Where a motor coil turns over the end of its tooth, its wire must be kept off the steel and its turns in their rows. Radii count from the motor's axis, heights from the stack's end.

- Tooth: 2.3 mm wide, but 1.7 in the last 1.0 mm of the stack. Its shoe begins inside radius 19.15; the slot's floor is at 24.65.
- Film 0.1 mm thick lies on both flanks of the tooth. It ends 0.2 mm below the stack's end between radii 19.4 and 24.45, and needs a stop there and an overlap.
- Coil: 0.6 mm wire at 0.65 pitch, eight turns and then seven on top. Inner bend radius 0.5 mm at least.
- Room: radius 18.7 to 25.2, height 2 mm.
- Resin is cast round coil and insulator after winding; its bore is at radius 18.7.
- About 130 °C when stalled, briefly 150.
- 240,000 a year.

I mould it in PA6, which suits thin walls at this number. Its ageing at 130 °C is the weak point and needs a life test.

A saddle 0.4 mm thick lies on the tooth, with edges rounded to 0.5 mm for the wire. Two skirts use the narrower end of the tooth: 0.28 mm thick, 0.02 mm clear of the steel and flush with the full-width tooth below. They reach down 0.9 mm, so film and nylon overlap by 0.7 mm. Above the film, ledges stand out by its 0.1 mm thickness. They stop it with 0.05 mm of play and keep the wire off its cut edge.

Two posts hold the rows, with flat faces at 19.25 and 24.5 mm. Eight turns need 5.2 of the 5.25 mm between them. The inner post is 1.7 mm high, as high as both layers; the outer one, 1.4 mm, reaches just past the middle of the second layer's wire.

The part in build123d (millimetres):

```python
"""End insulator."""

from build123d import *

TOOTH_W = 2.3
END_TOOTH_W = 1.7  # leaves room for the insulators' skirts
SHOE_BACK = 19.15  # from the axis to the back of a tooth's shoe
LINER_T = 0.1
LINER_FLANK_IN = 0.2  # the flanks end on the insulators' skirts, 0.8 past the full-width teeth
LINER_FLANK = (19.4, 24.45)  # from and to, along the tooth
LINER_PLAY = 0.05  # to the insulators' ledges
WIRE_PITCH = 0.65  # IEC 60317-13 grade 1, class 200: 0.649 over the enamel at most
COIL_H = 2 * WIRE_PITCH
SADDLE_T = 0.4  # under the coil's head
SADDLE_R = 0.5  # the wire bends round it
SKIRT_L = 0.9
SKIRT = (19.3, 24.6)  # from and to, along the tooth
SKIRT_PLAY = 0.02  # on a side
LEDGE_Z = LINER_PLAY - LINER_FLANK_IN
POST_FACE = 24.5  # from the axis
INNER_POST = (0.4, 1.2, SADDLE_T + COIL_H)  # thick, wide, high
POST = (0.35, 1.2, 1.4)  # thick, wide, high


def post_outline(post):
    """A post's section, from its flat face at x = 0; the round back leaves no broad skin of resin that could flake off."""
    thick, wide, _ = post
    with BuildSketch() as outline:
        with BuildLine():
            back = ThreePointArc((0, -wide / 2), (thick, 0), (0, wide / 2))
            Line(back @ 1, back @ 0)
        make_face()
    return outline.sketch


post = POST

inside = END_TOOTH_W + 2 * SKIRT_PLAY
with BuildSketch() as saddle:
    with Locations((0, LEDGE_Z)):
        Rectangle(TOOTH_W + 2 * LINER_T, SADDLE_T - LEDGE_Z, align=(Align.CENTER, Align.MIN))
    fillet(saddle.vertices().group_by(Axis.Y)[-1], SADDLE_R)
with BuildPart() as cap:
    # Saddle
    with BuildSketch(Plane.YZ.offset(SHOE_BACK)):
        add(saddle.sketch)
        Rectangle(TOOTH_W, SADDLE_T, align=(Align.CENTER, Align.MIN), mode=Mode.INTERSECT)
    extrude(amount=POST_FACE - SHOE_BACK)
    # Skirts, which reach down behind the liners
    with BuildSketch(Plane.YZ.offset(SKIRT[0])):
        Rectangle(TOOTH_W, SKIRT_L, align=(Align.CENTER, Align.MAX))
        Rectangle(inside, SKIRT_L, align=(Align.CENTER, Align.MAX), mode=Mode.SUBTRACT)
    extrude(amount=SKIRT[1] - SKIRT[0])
    # Ledges, which stop the liners and keep the wire off their cut edges
    with BuildSketch(Plane.YZ.offset(LINER_FLANK[0] + LINER_PLAY)):
        add(saddle.sketch)
        Rectangle(inside, SKIRT_L, align=(Align.CENTER, Align.MAX), mode=Mode.SUBTRACT)
    extrude(amount=LINER_FLANK[1] - LINER_FLANK[0] - 2 * LINER_PLAY)
    # Posts
    with BuildSketch(), Locations(Pos(X=SHOE_BACK + LINER_T) * Rot(Z=180)):
        add(post_outline(INNER_POST))
    extrude(amount=INNER_POST[2])
    with BuildSketch(), Locations((POST_FACE, 0)):
        add(post_outline(post))
    extrude(amount=post[2])

result = cap.part
```
